Two of these go in each motor-driven ornament, 600 a year. Each turns a shaft's rotation into a 14 mm stroke of a push wire.

- Shaft: 4 mm steel, 24 rpm. It has a blind cross hole, 1.5 mm across and 2.5 mm deep, on the side away from the throw, 2.65 mm along the shaft from the wire's plane. This hole must fix both place and timing.
- Wire: 0.8 mm spring steel ending in an open ring, 21.4 mm inside. The ring is sprung on from the side opposite the cross hole, must stay on in use, and leans about 1°.
- Room: nothing may reach further than 21 mm from the shaft's axis. On the cross-hole side there is 5.5 mm from the wire's plane to a fixed upright.
- Worst load: 5 N along the wire, or 35 mN·m on the shaft, when the wire is held.
- Runs dry for hours, indoors.

The steel ring slides round this disc all day without oil, so it is acetal, turned from bar. The groove's root is 21 mm across, 0.4 mm under the ring, and 1.3 mm wide, which allows the 1° lean.

Rims of 24 mm stand 1.5 mm above the root and cover the wire. The one the ring is sprung over is only 1.2 mm thick.

A 14 mm stroke puts the bore 7 mm off centre, leaving about 1.5 mm of acetal between bore and root. The disc then sweeps a 19 mm radius, inside the 21 mm allowed.

On the other side a 4 mm hub takes a 1.5 × 5 mm spring pin. It sits 3 mm in the hub and 2 mm in the shaft's blind hole, so the disc fits at one angle only. At 35 mN·m the pin sees about 18 N at the shaft's surface. An 11 mm hole takes about 0.9 g off the heavy side.

The model, in build123d:

```python
"""Outer eccentric. The groove's centre is the origin and the wire's plane is z = 0; the shaft's axis is at x = -7, and the hub with its cross hole is on the +z side."""

from build123d import *

THROW = 7
SHAFT_D = 4
SLIP = 0.03
LEAD_IN = 0.3
ROOT_D, RIM_D, RIM_T, HUB_T, LIGHTENING = 21, 24, 1.2, 4, (11, 3.5)  # the lightening hole's size and place
GROOVE = {"tail": 1.3, "belly": 4, "head": 1.3}  # groove widths: this disc uses "head", "tail" is its twin, and "belly" is another disc, not made here
CROSS_PIN = (1.5, 5)
UP = (Align.CENTER, Align.CENTER, Align.MIN)
pin_offset = lambda name: (GROOVE[name] + HUB_T) / 2
name = "head"

half = GROOVE[name] / 2
with BuildPart() as disc:
    with Locations((0, 0, -half - RIM_T)):
        Cylinder(RIM_D / 2, RIM_T + GROOVE[name] + HUB_T, align=UP)
    chamfer(disc.edges().group_by(Axis.Z)[0], LEAD_IN)
    with BuildSketch(Plane.XY.offset(-half)):
        Circle(RIM_D)
        Circle(ROOT_D / 2, mode=Mode.SUBTRACT)
    extrude(amount=GROOVE[name], mode=Mode.SUBTRACT)
    with Locations(Location((-THROW, 0, -half - RIM_T), (180, 0, 0))):
        CounterSinkHole((SHAFT_D + SLIP) / 2, SHAFT_D / 2 + LEAD_IN, counter_sink_angle=90)
    with Locations((LIGHTENING[1], 0)):
        Hole(LIGHTENING[0] / 2)
    with Locations(Location((-RIM_D / 2, 0, pin_offset(name)), (0, -90, 0))):
        Hole(CROSS_PIN[0] / 2, RIM_D / 2 - THROW)

result = disc.part
```
